A machine guard has four hinged gates, each glazed with 5 mm acrylic. Please design the upright of the gate frame; the same piece should serve hinge side and closing side.

The opening is 971 mm high and needs 4 mm of air above and below the gate. Two horizontal rails, 30 mm square, butt against the upright with their outer edges level with its ends. Each rail is tapped M8 in the middle of its end. The pane reaches 5 mm into the frame and sits in a rubber strip.

Two hinges, 796 mm apart, hold the gate with M5 screws that must be adjustable in height. A gate weighs about 8 kg and is up to 902 mm wide. Gates must come apart to change a pane. We need 480 uprights a year.

The upright has to hold a pane, take movable hinge screws and join the rails. A 30 mm slotted profile in 6063-T6 does all three with its 8 mm slots, so there is almost nothing to machine.

It is sawn to 963 mm, which is the opening less 4 mm at each end. The heads of the M8 rail screws slide along the slot behind its lips. To tighten them, a 6.5 mm hole goes right through the profile 15 mm from each end, in line with the rail's axis; a 5 mm hexagon key passes through it. The holes are alike at both ends, so the piece has no hand.

The hinge load is small: 8 kg acting 451 mm from the hinge line is 35 N m, or 44 N pull over 796 mm. Hinge screws go into nuts in the slot and can be set anywhere along it.

The part in build123d (millimetres):

```python
"""Gate stile, lying along X with its middle at the origin; its key holes run along Y, as the rails do."""

from dataclasses import dataclass
from build123d import *

HEIGHT = 1850
DECK_Z = 795
TAP_DRILL = {3: 2.5, 4: 3.3, 5: 4.2, 6: 5, 8: 6.8, 10: 8.5, 12: 10.2, 16: 14}
Y = Vector(0, 1, 0)
CUT = Mode.SUBTRACT
STANDING = (Align.CENTER, Align.CENTER, Align.MIN)


def about(size, middle=0):
    """The two ends of a size that is centred on middle."""
    return middle - size / 2, middle + size / 2


def grid(xs, ys, zs):
    """Every point of a rectangular pattern; a plain number is one row."""
    xs, ys, zs = [v if isinstance(v, (tuple, list)) else [v] for v in (xs, ys, zs)]
    return [(x, y, z) for x in xs for y in ys for z in zs]


def rods(d, starts, way, length, mode=Mode.ADD):
    with Locations(*[Plane(p, z_dir=way) for p in starts]):
        Cylinder(d / 2, length, align=STANDING, mode=mode)


def holes(d, starts, way, depth):
    rods(d, starts, way, depth, CUT)


@dataclass
class Profile:
    """A square aluminium profile with four 8 mm T-slots and a core hole for M8."""
    size: float
    r: float
    lip: float
    room: float  # half width behind the lips
    shelf: float  # depth at which the room narrows
    depth: float
    void: float  # holes in the corners

    def slot(self):
        top, floor = self.size / 2, self.room - (self.depth - self.shelf)
        half = [(4.1, top), (4.1, top - self.lip), (self.room, top - self.lip), (self.room, top - self.shelf), (floor, top - self.depth)]
        return half + [(-u, v) for u, v in half[::-1]]


PROFILE_40, PROFILE_30 = Profile(40, 4, 4, 10.2, 7.6, 12.5, 5.5), Profile(30, 2, 2.2, 8.2, 5, 9, 3.2)
BAR_40 = PROFILE_40.size
BAR_30 = PROFILE_30.size
CAP_T = 4
GUARD_TOP = HEIGHT - CAP_T
GUARD_POST = GUARD_TOP - DECK_Z
DOOR_GAP = 4
GATE_H = GUARD_POST - 2 * BAR_40 - 2 * DOOR_GAP


def slotted_bar(profile, length):
    corner = profile.size - profile.void - 3.6
    with BuildSketch(Plane.YZ) as section:
        RectangleRounded(profile.size, profile.size, profile.r)
        with PolarLocations(0, 4):
            Polygon(*profile.slot()[::-1], align=None, mode=CUT)
        Circle(TAP_DRILL[8] / 2, mode=CUT)
        with GridLocations(corner, corner, 2, 2):
            Circle(profile.void / 2, mode=CUT)
    extrude(section.sketch, length / 2, both=True)


KEY_WAY = 6.5

with BuildPart() as stile:
    slotted_bar(PROFILE_30, GATE_H)
    holes(KEY_WAY, grid(about(GATE_H - BAR_30), BAR_30 / 2, 0), -Y, BAR_30)

result = stile.part
```
